- Job: hold a ball bearing in the end of a sleeve and carry the shaft's seal, inside a robot's wrist.
- Datum: the sleeve's end face. The bearing's outer ring, 42 mm across, lies flush with it.
- The sleeve is 60 across, with three M3 threads on a 51 circle.
- A 20 mm shaft passes through, with a 20 × 35 × 7 lip seal: grease on the bearing's side, a dry belt on the other.
- The belt's pulley starts 17.5 mm from the datum.
- A larger bearing of 60 mm bore is pushed over the sleeve later, with this part already in place.
- A spring washer presses the outer ring outward with 75 N, and gear thrust adds up to 120 N at the motor's peak.
- 300 a year.

The 60 mm bearing comes over this part, so its outside is 59 mm. The M3 circle of 51 mm still fits inside that.

One 35 mm bore does two jobs. It seats the lip seal, and the flat face round it, which starts at 36 mm past a 0.5 mm chamfer, covers the whole end of the 42 mm bearing ring, some 2 mm wide, which holds it against 195 N with ease. The bore is 7.5 mm deep for a seal 7 mm wide, so the seal stands 0.5 mm clear of the bearing. A 1.5 mm lip with a 28 mm hole stops it from creeping out toward the belt.

A spigot has no room, since one bearing fills the sleeve's bore and the other passes over its outside. Left to the screws alone, the 3.4 mm holes would let the seal sit 0.2 mm off the shaft's axis, which is about all that a lip seal of this size bears. So before the pulley goes on, a close-fitting bush, 20 mm inside and 28 mm outside, centres the lip's hole on the shaft while the three screws are tightened. For this the hole is bored to 28 H8, in one setting with the seal's bore. Even with 0.1 mm of play on the shaft and 0.05 mm in the hole, the bush lets the part sit only half their sum, under 0.08 mm, off the axis.

The bore's 7.5 mm and the lip's 1.5 mm make the part 9 mm thick. With 3 mm screw heads it ends 12 mm from the datum and leaves 5.5 mm to the pulley. The load is small and the shape round, so it is turned from 6061 and drilled with three holes.

The part in FreeCAD (millimetres):

```python
"""Bearing retainer."""

import math
import FreeCAD as App
import Part
from FreeCAD import Vector

LEAD_IN = 0.5
CLEAR = {3: 3.4, 4: 4.5, 5: 5.5, 6: 6.6, 8: 9, 10: 11, 12: 13.5, 16: 18}


def polar(r, angle):
    return r * math.cos(math.radians(angle)), r * math.sin(math.radians(angle))


def ring_of(pcd, count, start=0):
    return [polar(pcd / 2, start + 360 * k / count) for k in range(count)]


RETAINER_H = 9
RETAINER_SCREWS = ring_of(51, 3)

# the 28 hole is H8, bored in one setting with the seal's seat: a bush in it centres the part on the shaft at fitting
step = RETAINER_H - 1.5
profile = [
    (59 / 2 - LEAD_IN, 0),
    (59 / 2, LEAD_IN),
    (59 / 2, RETAINER_H - LEAD_IN),
    (59 / 2 - LEAD_IN, RETAINER_H),
    (28 / 2 + LEAD_IN, RETAINER_H),
    (28 / 2, RETAINER_H - LEAD_IN),
    (28 / 2, step + LEAD_IN),
    (28 / 2 + LEAD_IN, step),
    (35 / 2, step),
    (35 / 2, LEAD_IN),
    (35 / 2 + LEAD_IN, 0),
]
points = [Vector(r, 0, z) for r, z in profile]
face = Part.Face(Part.makePolygon(points + points[:1]))
body = face.revolve(Vector(0, 0, 0), Vector(0, 0, 1), 360)

holes = [Part.makeCylinder(CLEAR[3] / 2, RETAINER_H + 2, Vector(x, y, -1)) for x, y in RETAINER_SCREWS]

result = body.cut(holes)
Part.show(result)
```
